Design the piece that anchors the conduit and the mains cord at the rear of a tile saw's tilting bridge. 3,000 a year.

It fixes to the inner face of the bridge's rear plate, at two M4 threads, 21 mm apart on a level line. Take the outer one as datum: "out" is away from its partner, "in" is away from the plate's face. The conduit rises vertically on an axis 47 mm out and 18 mm in. It ends in an M20 gland with a 26 mm body and a 26 mm lock nut. The mains cord passes vertically too, 24 mm out and 15 mm in, through a snap-in strain relief that needs a 12.7 mm hole with flats 11.4 mm apart. The rail's underside is 46 mm above the screws, and its side is 24 mm out.

Somebody will trip over the cord: allow a 100 N tug. The spot is splashed.

Both lines run vertically, so they need a level shelf, and the screws need an upright face: one fold in 2 mm DC01, laser cut, tumbled and zinc plated.

The upright strip is 122 × 19 mm plus the bend, and takes the two M4 screws in 4.5 mm holes. The shelf lies 11 mm above them, 51 mm wide and reaching 31 mm in. It has a 20.5 mm hole for the gland and the flatted hole for the strain relief; the flats stop the bushing from turning.

The holes' centres are 23 mm apart, enough for the gland's lock nut beside the cord. The gland's body stands 10 mm outside the rail, so the conduit can rise past it.

A 100 N tug on the cord, 15 mm in, bends the shelf's root by 1,500 N·mm. Over 51 × 2²/6 = 34 mm³ that is about 44 MPa, and in the strip's twist 3 × 1,500/(19 × 2²) ≈ 59 MPa.

The part in FreeCAD (millimetres):

```python
"""Hose plate. The outer screw, the brief's datum, is at x = -137, y = 135.
Out is -x, up is +y, and in is -z from the rear plate's inner face at z = 0."""

import math

import FreeCAD as App
import Part
from FreeCAD import Vector

SHEET = 2
CLEAR = {4: 4.5, 20: 20.5}  # holes for screws
HOSE_SCREWS, HOSE_X, HOSE_TOP, HOSE_OUT = [(-137, 135), (-116, 135)], -184, 146, 18
CORD_GRIP, CORD_HOLE = (-161, 15), (12.7, 11.4)  # hole with two flats, for a strain relief bushing

Y = Vector(0, 1, 0)


def two_flats(d, flats, length):
    barrel = Part.makeCylinder(d / 2, length, Vector(0, 0, 0), Y)
    return barrel.common(Part.makeBox(2 * d, length, flats, Vector(-d, 0, -flats / 2)))


top = HOSE_TOP - 2 * SHEET
left, right = HOSE_X - 16, CORD_GRIP[0] + 12  # ends of the flange
low = -HOSE_OUT - 13
mid = math.sqrt(0.5)

# The bend and its flange, in one profile
a = Vector(left, top, 0)
b = Vector(left, HOSE_TOP, -2 * SHEET)
c = Vector(left, HOSE_TOP, low)
d = Vector(left, HOSE_TOP - SHEET, low)
e = Vector(left, HOSE_TOP - SHEET, -2 * SHEET)
f = Vector(left, top, -SHEET)
outer_mid = Vector(left, top + 2 * SHEET * mid, -2 * SHEET + 2 * SHEET * mid)
inner_mid = Vector(left, top + SHEET * mid, -2 * SHEET + SHEET * mid)
profile = Part.Wire([
    Part.Arc(a, outer_mid, b).toShape(),
    Part.LineSegment(b, c).toShape(),
    Part.LineSegment(c, d).toShape(),
    Part.LineSegment(d, e).toShape(),
    Part.Arc(e, inner_mid, f).toShape(),
    Part.LineSegment(f, a).toShape(),
])
flange = Part.Face(profile).extrude(Vector(right - left, 0, 0))
corners = [
    edge for edge in flange.Edges
    if edge.BoundBox.ZMax < low + 0.1 and edge.BoundBox.XLength < 0.1
]
flange = flange.makeFillet(10, corners)

plate = Part.makeBox(122, 19, SHEET, Vector(-231, top - 19, -SHEET))
corners = [edge for edge in plate.Edges if edge.BoundBox.ZLength > SHEET / 2]
plate = plate.makeFillet(2, corners).fuse(flange).removeSplitter()

# Holes for the screws
holes = [
    Part.makeCylinder(CLEAR[4] / 2, SHEET + 2, Vector(x, y, -SHEET - 1))
    for x, y in HOSE_SCREWS
]

# Holes in the flange, for the hose and the cord
inside = HOSE_TOP - SHEET - 1
holes.append(
    Part.makeCylinder(CLEAR[20] / 2, SHEET + 2, Vector(HOSE_X, inside, -HOSE_OUT), Y)
)
cord = two_flats(*CORD_HOLE, SHEET + 2)
cord.translate(Vector(CORD_GRIP[0], inside, -CORD_GRIP[1]))
holes.append(cord)

for hole in holes:
    plate = plate.cut(hole)

result = plate
Part.show(result)
```
